The splayed legs of a drone's landing gear spread when it lands. A straight tie between each pair of legs, left and right, must hold them together.

All distances are from the tie's middle:
- Leg axes at 230.7 mm on either side.
- Each leg wears a plastic clamp with a round, slit socket for a 20 mm tie. The socket's mouth is at 168 mm and its end stop at 206.7 mm.
- An M3 bolt crosses each socket at 175.7 mm, square to the tie. It draws the socket shut and must pass through the tie.

A landing at three times the loaded weight pulls the tie with about 300 N. It is knocked by crops and boots, and washed daily. Two go on each craft, 800 a year.

The pull is small: dents and the bolt holes matter more than tension. A round aluminium tube, 20 mm outside with a 1.5 mm wall, keeps its shape when kicked. It has 87 mm² of metal, so 300 N makes under 4 MPa. If the clamps didn't grip at all, one M3 bolt would bear on both walls with 300 / (2 × 1.5 × 3) = 33 MPa, which 6063-T6 also takes.

That alloy is stock tube, so the brace is only sawn, drilled and anodised. It is 413.5 mm long and meets the stops in both sockets, which sets the legs' distance without measuring. A 3.4 mm hole passes through both walls 31 mm from each end. The two holes are parallel, so the brace fits either way round.

CAD program (CadQuery, mm):

```python
"""Brace."""

import math
import cadquery as cq

SIDES = (1, -1)
CLEAR = {2.5: 2.9, 3: 3.4, 4: 4.5, 5: 5.5, 6: 6.6, 8: 9.0}
LEG_SPLAY = 10.5
TRACK = 556
SKID_Z = 26
BRACE_Z, BRACE_D, BRACE_WALL, BRACE_START = 281, 20, 1.5, 24
TEE_PIN = 55


def tan(degrees):
    return math.tan(math.radians(degrees))


def gear_x(z):
    return TRACK / 2 - (z - SKID_Z) * tan(LEG_SPLAY)


BRACE_HALF = gear_x(BRACE_Z) - BRACE_START

pins = (
    cq.Workplane("XY")
    .pushPoints([(s * (BRACE_HALF + BRACE_START - TEE_PIN), 0) for s in SIDES])
    .circle(CLEAR[3] / 2)
    .extrude(BRACE_D, both=True)
)

brace = (
    cq.Workplane("YZ")
    .circle(BRACE_D / 2)
    .circle(BRACE_D / 2 - BRACE_WALL)
    .extrude(BRACE_HALF, both=True)
    .cut(pins)
)

result = brace
```
